- Carries the angle of a slow output hub back through a hollow motor shaft, to a magnetic sensor on a circuit board.
- Datum: bottom of the reamed hole in the hub, z = 0, z running back. The hole is Ø4.03 and 7 deep, and its Ø3.8 drilling runs 0.6 deeper; the joint is bonded.
- Motor shaft: bore 4.4, z = 14 to 55, turning at up to 5,560 rpm the other way.
- Steadying ball bearing: bore 4, z = 55 to 57.5.
- Disc magnet Ø3 x 2, magnetised across. Its rear face must lie at z = 60, on the axis.
- For service the rod draws out forwards, magnet included, through bearing and shaft.
- No load but bearing drag. Grease at the front end.
- 2,000 yearly.

Since the rod leaves through the bearing, nothing on it may be thicker than 4 mm. It is one plain diameter, Ø3.99 over 60 mm, which slides in the bearing and clears the spinning shaft by 0.2 all round.

The magnet is sunk flush into the rear end, in a hole of Ø3.03 x 2. That leaves a wall of 0.48 mm, so the material round it matters: ordinary steel would draw the field away from the sensor. Stainless 303 is practically non-magnetic and turns well.

Drawn wire is sawn, turned at both ends and bored for the magnet. Centreless grinding then gives the diameter along the full length, which a slender rod in a lathe wouldn't hold. Both ends have 0.2 chamfers to lead into hub and bearing. The front one leaves an end face of Ø3.59, which enters the Ø3.8 drilling: pushed home, the rod would sink 0.1 and take the magnet with it. So a stop must hold the rear face at z = 60 while the bond sets.

CAD program (build123d, mm):

```python
"""Sensing rod, with z = 0 on its front end. Sizes ending in _AT are measured from a face of the case 5 mm ahead of that."""

from build123d import *

SEAM = 0.2
FIT = 0.03  # play of a plain pilot or a bonded seat
SLIP = 0.01
ROD_BEARING = (4, 7, 2.5)
OUTPUT_MAGNET_D, OUTPUT_MAGNET_T, OUTPUT_MAGNET_AT = 3, 2, 63  # sunk in the rod, which therefore draws out through the shaft; 50 mT
ROD_AT = 5
ROD_D = ROD_BEARING[0] - SLIP
ROD_L = OUTPUT_MAGNET_AT + OUTPUT_MAGNET_T - ROD_AT
UP = (Align.CENTER, Align.CENTER, Align.MIN)


def rims(piece, *corners):
    """The circular edges at corners (diameter, z)."""
    circles = piece.edges().filter_by(GeomType.CIRCLE)
    return [e for e in circles if any(abs(2 * e.radius - d) < 1e-3 and (e.arc_center - Vector(0, 0, z)).length < 1e-3 for d, z in corners)]


with BuildPart() as rod:
    Cylinder(ROD_D / 2, ROD_L, align=UP)
    chamfer(rims(rod, (ROD_D, 0), (ROD_D, ROD_L)), SEAM)
    with Locations((0, 0, ROD_L)):
        Hole((OUTPUT_MAGNET_D + FIT) / 2, OUTPUT_MAGNET_T)

result = rod.part
```
